Each fixed arm of a survey drone is a thin-walled carbon tube, 16 mm outside and 14 mm inside, held at two places midway between two plates whose inner faces are 22 mm apart. Design the upper half of the block that grips it: the lower half meets it at the tube's axis, M2.5 screws rise through that half 11 mm either side of the axis and reach up to 5 mm above that axis, and screws through the upper plate come down on the same centres, 4.4 mm deep. Full thrust at the arm's tip pushes the tube upward against this half with up to 94 N, the tube must neither slip nor be crushed, and the yearly need is 12,000.

Screws arrive on the same centres from above and below, so one M2.5 thread right through each side serves both. The block is 10.8 mm high and the two screws take up 9.2 mm, so they do not meet.

I mill it from 6061-T6 as a flat profile, 28 mm wide and 6 mm thick along the tube, since aluminium takes the threads without inserts. The saddle has the tube's own 8 mm radius, to spread the grip round the thin wall. Its face stops 0.2 mm short of the tube's axis; with the same on the lower half, a 0.4 mm gap makes the screws press on the tube and not face on face. Only their torque then limits the squeeze, so the screws from below are tightened to 0.2 N m. That is about 400 N each, or 800 N against the thrust's 94 N. Over 16 x 5.4 mm it presses on the tube with 9 MPa and puts some 74 MPa round its 1 mm wall, which carbon with plies round the tube bears.

That leaves 3 mm of metal over the tube and 1.75 mm on either side of each thread. Chamfers of 0.4 mm keep the saddle's two straight edges from scoring the carbon. Under thrust the tube bends over the curved edges at the saddle's two ends, and sharp ones would cut into its wall, so these have chamfers of 0.3 mm. That leaves 5.4 of the 6 mm to grip the tube; the full 6 mm would put 67 MPa in its wall instead of 74 MPa.

The part in build123d (millimetres):

```python
"""Upper clamp. The tube's axis is z, and y points up."""

from build123d import *

TUBE_D = 16
M25 = 2.5
GAP = 22  # between the plates
CLAMP_BOLT = 11
CLAMP_W = 28
CLAMP_T = 6
CLAMP_SPLIT = 0.4
hole = M25

with BuildPart() as clamp:
    with BuildSketch() as saddle:
        with Locations((0, GAP / 2)):
            Rectangle(CLAMP_W, (GAP - CLAMP_SPLIT) / 2, align=(Align.CENTER, Align.MAX))
        Circle(TUBE_D / 2, mode=Mode.SUBTRACT)
        chamfer(saddle.vertices().group_by(Axis.Y)[0], 0.4)
    extrude(amount=CLAMP_T / 2, both=True)
    chamfer(clamp.edges().filter_by(GeomType.CIRCLE), 0.3)  # the loaded tube bends over the saddle's ends
    with GridLocations(2 * CLAMP_BOLT, 0, 2, 1):
        Cylinder(hole / 2, GAP, rotation=(90, 0, 0), mode=Mode.SUBTRACT)

result = clamp.part
```
